- Takes a stack of microplates on the bench and is lowered with them into a centrifuge bucket.
- Plates: 127.76 x 85.48 mm, five high (72 mm), 500 g in all, put in from above.
- Datum: the bucket's flat floor. Its bay is 92.5 x 136 mm, corner radius 11, with a 3 mm radius round the floor; the long walls are 45 mm high.
- A rubber pad lies under the plates; two bosses on it, 55.4 x 31.4 mm and 1.2 mm deep, 66 mm apart along the length, must reach the bucket's floor.
- Lifted by two hands' fingers above the long walls.
- At speed, up to 6,160 x g presses everything to the floor, which backs it.
- Spills, ethanol, steam at 121 °C.
- Yearly need: 1,200.

Stainless sheet 304, 1.2 mm thick, stands the cleaning and equals the bosses' depth. It is laser-cut and bent.

The plate needs a flat floor and a close nest at once. The feet of handles and tabs therefore start outside the plate, on a flat of 129.4 x 85.9 mm, and the sides lean in to a waist of 128.5 x 86.3. Above it they flare out as lead-ins. The same feet centre the tray within 0.3 mm against the bay's floor radius.

Two loop handles reach 67 mm, 22 mm above the bucket's walls. Their posts lean out 2.5°, close to those walls, which prop them at speed. The grip bar is turned down so that it stands on edge to the load. Two windows of 56 x 32 mm take the pad's bosses, and reliefs beside the tabs keep the bends clean.

CAD program (FreeCAD, mm):

```python
"""Tray."""

import math

import FreeCAD as App
import Part
from FreeCAD import Vector

BUCKET_W = 110
NEST_L, NEST_W, SHEET, BEND_R = 128.5, 86.3, 1.2, 1.2
SEAT_L, SEAT_W, TAB_TUCK, HANDLE_TUCK = 129.4, 85.9, 15, 12  # the flat between the bends, and how far the feet lean in
TRAY_L, TRAY_W, TRAY_R = 129, 81, 12
WINDOW_W, WINDOW_L, WINDOW_R, WINDOW_PITCH = 56, 32, 4, 66
HANDLE_H, HANDLE_FOOT_L, HANDLE_TOP_L, HANDLE_LEAN = 67, 92, 74, 2.5  # at speed the bucket's walls prop the handles
POST_W, BAR_W, BAR_DROP, BAR_ROUND, FLOOR_ROUND = 15, 2.6, 2.6, 2.5, 2  # the grip bar is turned down, and so stands on edge to the spin
CURL_R, CURL_ANGLE = 1.8, 150  # the top of a post is one round bend
SILL_H = 9.5  # above the waist's bend
TAB_W, TAB_FLARE, TAB_LEAD, NOTCH_W, NOTCH_L = 22, 25, 3.5, 5, 8
OUT_R = BEND_R + SHEET
X, Y, Z = Vector(1, 0, 0), Vector(0, 1, 0), Vector(0, 0, 1)


def sin(degrees):
    return math.sin(math.radians(degrees))


def cos(degrees):
    return math.cos(math.radians(degrees))


def foot(seat, nest, tuck):
    """The straight that leans in from a bend of the tray's floor to the waist."""
    return ((seat - nest) / 2 + BEND_R * cos(tuck) - OUT_R * (1 - cos(tuck))) / sin(tuck)


HANDLE_FOOT = foot(SEAT_W, NEST_W, HANDLE_TUCK)
POST_LOW = OUT_R + (OUT_R + BEND_R) * sin(HANDLE_TUCK) + HANDLE_FOOT * cos(HANDLE_TUCK) + BEND_R * sin(HANDLE_LEAN)
POST_HIGH = HANDLE_H - SHEET - CURL_R
POST_L = (POST_HIGH + CURL_R * sin(HANDLE_LEAN) - POST_LOW) / cos(HANDLE_LEAN)
CURL_X = NEST_W / 2 + POST_L * sin(HANDLE_LEAN) + CURL_R + SHEET
BAR_PLANE = App.Placement(Vector(CURL_X, 0, POST_HIGH), App.Rotation(Y, CURL_ANGLE + HANDLE_LEAN - 90) * App.Rotation(Z, 90))
HANDLE_FOLDS = [(90 + HANDLE_TUCK, BEND_R, HANDLE_FOOT), (-HANDLE_TUCK - HANDLE_LEAN, BEND_R, POST_L), (-CURL_ANGLE, CURL_R, BAR_DROP + BAR_W)]
TAB_FOLDS = [(90 + TAB_TUCK, BEND_R, foot(SEAT_L, NEST_L, TAB_TUCK)), (-TAB_TUCK - TAB_FLARE, BEND_R, TAB_LEAD)]


def normal(heading):
    """The direction to the left of a heading in the XZ plane."""
    return Vector(-sin(heading), 0, cos(heading))


def folded(seat, folds, wide):
    """A strip of the tray, with those folds at each end of the flat, that reaches wide to each side."""
    sides, starts, ends = [], [], []
    for rise in (0, SHEET):  # the two faces of the sheet
        start, last, heading = Vector(0, -wide, rise), Vector(seat / 2, -wide, rise), 0
        edges = [Part.makeLine(start, last)]
        for angle, radius, length in folds:
            turn = radius + SHEET - rise if angle > 0 else -radius - rise
            centre = last + normal(heading) * turn
            middle = centre - normal(heading + angle / 2) * turn
            heading += angle
            bend = centre - normal(heading) * turn
            edges.append(Part.Arc(last, middle, bend).toShape())
            last = bend + normal(heading - 90) * length
            edges.append(Part.makeLine(bend, last))
        sides.append(edges)
        starts.append(start)
        ends.append(last)
    lower, upper = sides
    section = Part.Wire(lower + [Part.makeLine(*ends)] + upper[::-1] + [Part.makeLine(*starts)])
    half = Part.Face(section).extrude(Vector(0, 2 * wide, 0))
    return half.fuse(half.mirror(Vector(), X)).removeSplitter()


def prism(points, reach):
    """A profile in the YZ plane, extruded by reach to each side."""
    corners = [Vector(-reach, y, z) for y, z in points]
    return Part.Face(Part.makePolygon(corners + corners[:1])).extrude(Vector(2 * reach, 0, 0))


def rounded_plate(width, length, radius, height):
    plate = Part.makeBox(width, length, height, Vector(-width / 2, -length / 2, 0))
    return plate.makeFillet(radius, [e for e in plate.Edges if e.BoundBox.ZLength > height / 2])


def tray_floor():
    floor = rounded_plate(TRAY_W, TRAY_L, TRAY_R, SHEET)
    floor = floor.fuse(Part.makeBox(SEAT_W, HANDLE_FOOT_L, SHEET, Vector(-SEAT_W / 2, -HANDLE_FOOT_L / 2, 0))).removeSplitter()
    corners = [
        e for e in floor.Edges
        if e.BoundBox.ZLength > SHEET / 2
        and abs(e.CenterOfMass.x) < SEAT_W / 2 - 1
        and abs(e.CenterOfMass.y) < HANDLE_FOOT_L / 2 + 1
    ]
    floor = floor.makeFillet(FLOOR_ROUND, corners)
    notch_w = TAB_W + 2 * NOTCH_W
    for y in (-TRAY_L / 2, TRAY_L / 2):
        floor = floor.cut(Part.makeBox(notch_w, 2 * NOTCH_L, SHEET, Vector(-notch_w / 2, y - NOTCH_L, 0)))
    return floor


wide, top, high = HANDLE_FOOT_L / 2, HANDLE_TOP_L / 2, POST_HIGH - BAR_DROP - BAR_W
over = HANDLE_H + SHEET  # clear of the curls
tray = folded(SEAT_W, HANDLE_FOLDS, wide)
# the handles taper
tray = tray.common(prism([(-wide, 0), (wide, 0), (wide, SILL_H), (top, high), (top, over), (-top, over), (-top, high), (-wide, SILL_H)], BUCKET_W))

# their openings run through the upper bend and leave the bar
wide, top = wide - POST_W, top - POST_W
loop = prism([(-wide, SILL_H), (wide, SILL_H), (top, high), (top, over), (-top, over), (-top, high)], CURL_X)
loop = loop.makeFillet(WINDOW_R, [e for e in loop.Edges if abs(e.CenterOfMass.z - SILL_H) < 0.01 and e.BoundBox.XLength > CURL_X])
tray = tray.cut(loop)
opening = rounded_plate(2 * top, 4 * CURL_R, BAR_ROUND, 2 * CURL_R)
opening = opening.translated(Vector(0, 2 * CURL_R - BAR_DROP, 0)).transformed(BAR_PLANE.toMatrix())
tray = tray.cut(opening).cut(opening.rotated(Vector(), Z, 180))

tabs = folded(SEAT_L, TAB_FOLDS, TAB_W / 2).rotated(Vector(), Z, 90)
tray = tray.fuse(tray_floor()).removeSplitter()
tray = tray.fuse(tabs).removeSplitter()

window = rounded_plate(WINDOW_W, WINDOW_L, WINDOW_R, SHEET)
for y in (-WINDOW_PITCH / 2, WINDOW_PITCH / 2):
    tray = tray.cut(window.translated(Vector(0, y, 0)))

result = tray.removeSplitter()
Part.show(result)
```
